- The lower half of a stepped planet in a wheel module's steering gear. It rolls in a fixed ring gear and carries a larger planet wheel above.
- Datum: the ring gear's lower face.
- Ring gear: 120 teeth, module 0.6, 20°, no profile shift, from 0 to 7 mm.
- Three planets turn on 6 mm pins, 27 mm from the steering axis, each on a needle bearing 10 mm outside and 12 mm long.
- Thrust washers bound the planet at 0 and 12.5 mm.
- Planet wheel: bore 14.00 mm, 4.9 mm wide, 34.5 mm across its tooth roots. It must clear the ring gear's top by 0.5 mm and turn with this piece.
- Peak load: 111 N at the ring's teeth, which is 1.0 N m between wheel and pinion. Both directions.
- Greased, closed housing.
- 1,200 a year.

The centre distance sets the teeth: 120 − 2 × 27/0.6 = 30. They are 7.5 mm long, 0.5 mm past the ring gear, and end in the shoulder on which the planet wheel sits. At 111 N they bend at about 111/(7 × 0.6 × 0.36) = 73 MPa, low for case-hardened 16MnCr5.

Above the shoulder a 14.03 mm shank takes the wheel. That is thinner than the 16.5 mm tooth root, so the hob runs out freely. The 0.03 mm press gives roughly 100 MPa, which holds 100 × π × 14 × 4.9 × 0.12 × 7 mm = 18 N m against the 1.0 needed. No key is required; a jig sets the angle between the two sets of teeth.

The 10 mm bore runs through for the needle bearing and leaves 2 mm of wall in the shank. Overall length is 12.4 mm, so 0.1 mm of end play remains. Seat and bore are ground after hardening, the bore only once the wheel is pressed on. The press closes it there by 2 × 100 × 10 × 14²/(206,000 × (14² − 10²)) = 0.02 mm, which could take up all the needle bearing's play.

The part in FreeCAD (millimetres):

```python
"""Steering pinion. The brief's datum, the ring gear's lower face, is at Z = 17 here."""

import math

import FreeCAD as App
import Part
from FreeCAD import Vector


def polar(radius, angle):
    return Vector(radius * math.cos(math.radians(angle)), radius * math.sin(math.radians(angle)), 0)


PRESS = 0.03
LEAD = 0.3
GEAR_MODULE, PRESSURE_ANGLE, BACKLASH = 0.6, 20, 0.04
NEEDLE_D = 10
RING_AT = 17
STEER_WHEEL_TOP = 29.4
STEER_PINION_TEETH, STEER_PINION_TOP = 30, 24.5
PINION_SEAT = 14


def half_section():
    bore = NEEDLE_D / 2
    tip = GEAR_MODULE * (STEER_PINION_TEETH + 2) / 2
    seat = (PINION_SEAT + PRESS) / 2
    section = [
        (bore + LEAD, RING_AT),
        (tip, RING_AT),
        (tip, STEER_PINION_TOP),
        (seat, STEER_PINION_TOP),
        (seat, STEER_WHEEL_TOP - LEAD),
        (seat - LEAD, STEER_WHEEL_TOP),
        (bore + LEAD, STEER_WHEEL_TOP),
        (bore, STEER_WHEEL_TOP - LEAD),
        (bore, RING_AT + LEAD),
    ]
    # Drawn on the YZ plane, where the seam falls between two teeth
    points = [Vector(0, r, z) for r, z in section]
    return Part.Face(Part.makePolygon(points + points[:1]))


def flank(count=3):
    """(radius, half angle) along an involute tooth from root to tip."""
    pitch, angle = GEAR_MODULE * STEER_PINION_TEETH / 2, math.radians(PRESSURE_ANGLE)
    base = pitch * math.cos(angle)
    root, tip = pitch - 1.25 * GEAR_MODULE, pitch + 1.05 * GEAR_MODULE
    thick = GEAR_MODULE * math.pi / 2 - BACKLASH
    involute = lambda a: math.tan(a) - a
    steps = [root + (tip - root) * k / (count - 1) for k in range(count)]
    return [(r, math.degrees(thick / 2 / pitch + involute(angle) - involute(math.acos(min(base / r, 1))))) for r in steps]


def tooth_flanks():
    """Points on the rising and the falling flank of each tooth. There is a tooth on +X."""
    middles = [360 * k / STEER_PINION_TEETH for k in range(STEER_PINION_TEETH)]
    return [[polar(r, middle + side * half) for r, half in flank()[::-side]] for middle in middles for side in (-1, 1)]


def teeth():
    flanks = tooth_flanks()
    edges = []
    for points, following in zip(flanks, flanks[1:] + flanks[:1]):
        edges.append(Part.Arc(*points).toShape())
        edges.append(Part.LineSegment(points[-1], following[0]).toShape())
    sketch = Part.Face(Part.Wire(edges))
    return sketch.translated(Vector(0, 0, RING_AT - 1))


blank = half_section().revolve(Vector(0, 0, 0), Vector(0, 0, 1), 360)
result = blank.common(teeth().extrude(Vector(0, 0, 30)))
Part.show(result)
```
